This part joins a robot's last reducer to its tools. Toward the tool it must offer the hole pattern and centring recess of ISO 9409-1-50-4-M6. Behind it the reducer's output is a disc of 62 mm that stands 4 mm proud of its 74 mm housing, with eight M4 threads, 8 mm deep, on a 46 mm circle and a 4 mm dowel hole 23 mm from the axis. No pressing force may reach its crossed roller bearing. A fixed tube of 13 mm, carrying air and leads, passes through the middle. The tool side weighs up to 20 kg, centred about 160 mm ahead, and the peak torque is 56 N m. The robot works in coolant mist. 60 a year.

Tools come and go on this face, so its M6 threads should outlast many changes; I choose C45, turned, with the hole patterns milled and a zinc coat.

A 3 mm rim reaches back over the 62 mm disc and centres the flange. It stops 1 mm short of the housing. The body is 12 mm thick and 80 mm across, not the standard's 63, because the rim must reach round the disc. It has the standard 31.5 mm recess for the tool's spigot.

Eight M4 screws are sunk 5 mm, so the tool lies flat over their heads. At 3 kN each they hold 8 × 3,000 × 0.15 × 0.023 = 83 N m by friction, above the 56 N m peak. The tool's weight adds only about 0.37 kN to the worst screw.

The dowel is pressed into the flange on the bench and then slides into the reducer, so the bearing never feels the press. The 13.5 mm bore clears the fixed tube by 0.25 mm all round.

The part in build123d (millimetres):

```python
"""Tool flange."""

import math
from collections import namedtuple
from build123d import *

MARK_D, MARK_DEPTH = 3.2, 1.5
FLANGE_D, FLANGE_T, FLANGE_PCD, FLANGE_PILOT = 80, 12, 50, 31.5  # ISO 9409-1-50-4-M6
Reducer = namedtuple("Reducer", "od flange pcd screws m body depth face out_d out_pcd out_screws out_m shaft bore in_d in_pcd in_m tail")
J5_REDUCER = Reducer(142, 8, 132, 12, 5, 122, 1, 28, 110, 96, 4, 6, 38, 30, 54, 47, 3, 5)
J6_REDUCER = Reducer(95, 8, 84, 12, 3, 74, 25.5, 19, 62, 46, 8, 4, 26, 21, 34, 27.5, 3, 7)
J5_OUTPUT_SCREWS = [(sy * 20, sz * math.sqrt((J5_REDUCER.out_pcd / 2) ** 2 - 20 ** 2)) for sy in (-1, 1) for sz in (-1, 1)]
DOWEL_PLAY = 0.02
CLEAR = {3: 3.4, 4: 4.5, 5: 5.5, 6: 6.6, 8: 9, 10: 11, 12: 13.5, 16: 17.5}
DOWEL_GRIP = 0.02
X, Y, Z = Vector(1, 0, 0), Vector(0, 1, 0), Vector(0, 0, 1)
ON_BASE = (Align.CENTER, Align.CENTER, Align.MIN)
CENTRE = [(0, 0)]


def facing(origin, normal):
    """A work plane whose first axis is x, or y if it faces along x."""
    return Plane(origin=origin, x_dir=Y if abs(normal.X) > 0.5 else X, z_dir=normal)


def level(z, normal=Z):
    return facing((0, 0, z), normal)


def polar(r, angle):
    return r * math.cos(math.radians(angle)), r * math.sin(math.radians(angle))


def ring(pcd, count, start=0):
    return [polar(pcd / 2, start + 360 * k / count) for k in range(count)]


def spots(plane, points):
    return [plane.location * Pos(*point) for point in points]


def rod(plane, d, z0, z1, points=CENTRE, mode=Mode.ADD):
    with Locations(*spots(plane.offset(z0), points)):
        Cylinder(d / 2, z1 - z0, align=ON_BASE, mode=mode)


def holes(plane, points, d, depth):
    rod(plane, d, -depth, 0, points, Mode.SUBTRACT)


def zero_mark(plane, at=(0, 0)):
    holes(plane, [at], MARK_D, MARK_DEPTH)


def path(points, inset=0.0, closed=True):
    """Lines and arcs through corners (u, v) or (u, v, radius), moved to their left by inset."""
    at, runs = [Vector(p[0], p[1]) for p in points], []
    for k, here in enumerate(at):
        before, after = (here - at[k - 1]), (at[(k + 1) % len(at)] - here)
        if not closed and k in (0, len(at) - 1):
            runs.append([here + Z.cross((after if k == 0 else before).normalized()) * inset])
            continue
        before, after = before.normalized(), after.normalized()
        turn = math.atan2(before.cross(after).Z, before.dot(after))
        left, side = Z.cross(before + after).normalized(), math.copysign(1, turn)
        tip = here + left * (inset / math.cos(turn / 2))
        r = points[k][2] - side * inset if len(points[k]) > 2 else 0
        reach, rise = r * math.tan(abs(turn) / 2), r / math.cos(turn / 2) - r
        runs.append([tip - before * reach, tip + left * (side * rise), tip + after * reach] if r > 0 else [tip])
    edges = []
    for k, run in enumerate(runs):
        if (closed or k) and (run[0] - runs[k - 1][-1]).length > 1e-4:
            edges.append(Edge.make_line(runs[k - 1][-1], run[0]))
        if len(run) == 3:
            edges.append(Edge.make_three_point_arc(*run))
    return edges


def outline(points, inset=0.0):
    """The face inside corners that run anticlockwise."""
    return Face(Wire(path(points, inset)))


def turned(profile, plane=Plane.XY, mode=Mode.ADD):
    """Revolves corners (r, z) about the plane's normal."""
    revolve(plane * (Plane.XZ * outline(profile)), Axis(plane.origin, plane.z_dir), mode=mode)


def output_screws(reducer):
    return J5_OUTPUT_SCREWS if reducer is J5_REDUCER else ring(reducer.out_pcd, reducer.out_screws, 180 / reducer.out_screws)


def output_dowel(reducer):
    return [(-reducer.out_pcd / 2, 0)]


def dowel_hole(plane, reducer, depth, fit=DOWEL_PLAY):
    """Clocks a link on its reducer's output."""
    holes(plane, output_dowel(reducer), reducer.out_m + fit, depth)


J6_LINER = (13, 1, 146)
FLANGE_SCREWS, FLANGE_PIN = ring(FLANGE_PCD, 4, 45), [(0, FLANGE_PCD / 2)]
FLANGE_MARK = facing((0, FLANGE_D / 2, 0), Y)

r, pilot, bore = FLANGE_D / 2, J6_REDUCER.out_d / 2 + 0.02, J6_LINER[0] / 2 + 0.25
with BuildPart() as flange:
    turned([(bore, 0), (pilot, 0), (pilot, -3), (r, -3), (r, FLANGE_T - 1), (r - 1, FLANGE_T), (FLANGE_PILOT / 2, FLANGE_T), (FLANGE_PILOT / 2, FLANGE_T - 4), (bore, FLANGE_T - 4)])
    holes(level(FLANGE_T), output_screws(J6_REDUCER), CLEAR[4], FLANGE_T)
    holes(level(FLANGE_T), output_screws(J6_REDUCER), 7.5, 5)
    holes(level(FLANGE_T), FLANGE_SCREWS, 6, FLANGE_T)
    holes(level(FLANGE_T), FLANGE_PIN, 6 - DOWEL_GRIP, FLANGE_T)
    dowel_hole(level(FLANGE_T), J6_REDUCER, FLANGE_T, -DOWEL_GRIP)
    zero_mark(FLANGE_MARK)

result = flange.part
```
